At the back of a shop counter, a wooden track guides the upper edges of two sliding doors. People lean on the counter's top edge above it, and this part must keep the track from sagging onto the doors.

Datum: the plane of the posts' rear faces, and the track's top.

- The track spans 1,272 mm between two posts. Its rear face lies in the datum plane and is 31 mm high.
- The posts offer at least 20 mm of width at each end, below and beside the track.
- Load: 300 N at mid-span.
- The track alone has a second moment of 82,600 mm⁴ and a modulus of 11,000 MPa. The doors have 7 mm of room above them.
- Stay within 24 mm behind the datum plane and 100 mm below the track's top.
- The doors run in front of the plane and must not be touched.
- Indoors; 60 a year.

Alone, the track would bend 300 × 1,272³ / (48 × 11,000 × 82,600) = 14.2 mm, well past the 7 mm available. Stiffness grows with the cube of height, so the remedy is a thin board on edge.

I use planed oak, 12 × 64 mm. Its second moment is 12 × 64³ / 12 = 262,000 mm⁴. Added to the track's, that cuts the bending to 3.4 mm before any twist. The twist is still to be tested.

The board is 1,312 mm long and so laps each post by 20 mm. Its top sits 6 mm below the track's, which leaves a 25 mm high band to glue to the track.

Each end has two 3.9 mm holes, countersunk to 7 mm for 3.5 mm screws. They lie 10 and 30 mm above the lower edge, below the track, so the screws enter only the posts. The holes are in the middle of the 20 mm laps. A plain rectangular section needs just planing, sawing and drilling.

CAD program (FreeCAD, mm):

```python
"""Track fascia. Its front face, y = 0, lies in the plane of the posts' rear faces; z = 0 is its lower edge, 70 mm below the track's top."""

import FreeCAD as App
import Part
from FreeCAD import Vector

LENGTH = 1780
NOSE = 12  # the board's thickness; one of the posts also stands in so far from the counter's end
CASE_X = LENGTH / 2 - NOSE
SLIM = 20
TILL_X = -434  # one end of the board, from the counter's middle; CASE_X is the other
BAY_L, BAY_R = TILL_X + SLIM, CASE_X - SLIM
BAY_W = BAY_R - BAY_L
FASCIA_H = 64
FASCIA_SCREWS = (10, 30)
FITTING_HOLE = 3.9
FITTING_SINK = 7


def span(size, middle=0):
    return middle - size / 2, middle + size / 2


FASCIA_HOLES = [Vector(x, NOSE, z) for x in span(BAY_W + SLIM) for z in FASCIA_SCREWS]

LONG_RAIL = BAY_W + 2 * SLIM

fascia = Part.makeBox(LONG_RAIL, NOSE, FASCIA_H, Vector(-LONG_RAIL / 2, 0, 0))
for pos in FASCIA_HOLES:
    hole = Part.makeCylinder(FITTING_HOLE / 2, NOSE, pos, Vector(0, -1, 0))
    sink = Part.makeCone(FITTING_SINK / 2, 0, FITTING_SINK / 2, pos, Vector(0, -1, 0))
    fascia = fascia.cut(hole.fuse(sink))

result = fascia
Part.show(result)
```
